A palletizing robot turns on a reducer that stands on the flat, round deck of its iron base, and dust must be kept from the reducer's output seal. Measured from the swivel axis and the deck's face, the deck is 488 mm across and the reducer's fixed foot on it is 330 mm across. The turning case starts 4 mm above the deck and reaches out to 364 mm diameter; beyond that, its flange is 15 mm above the deck. The case turns ±180° at up to 140°/s and must never touch the part, which carries no load, sits in a dusty hall with some grease about, and is needed 400 times a year.

The way in for dust is the 4 mm slot under the turning case, so the part only has to fill most of that slot and stay put.

I use a flat ring of 3 mm NBR. It leaves 1 mm under the case, which is narrow for dust yet free of rubbing. NBR stands the grease.

The hole is 331 mm, which leaves 0.5 mm all round the 330 mm foot. The turning case is wider than the hole, so the ring is laid on the deck before the reducer is lowered through it. The outside is 484 mm, 2 mm inside the deck's edge, where nothing can catch and lift it. That leaves a band 76.5 mm wide to glue to the deck, so it needs no screw holes.

It is laser-cut from sheet: two circles, no tool, and no second operation.

The part in FreeCAD (millimetres):

```python
"""Dust ring. Lies on the base's deck, round the swivel reducer's output seal."""

import FreeCAD as App
import Part
from FreeCAD import Vector

DRUM_D = 490
S_CARRIER_D = 330
DUST_RING_THICK = 3

disc = Part.makeCylinder(DRUM_D / 2 - 3, DUST_RING_THICK)
hole = Part.makeCylinder((S_CARRIER_D + 1) / 2, DUST_RING_THICK + 2, Vector(0, 0, -1))

result = disc.cut(hole)
Part.show(result)
```
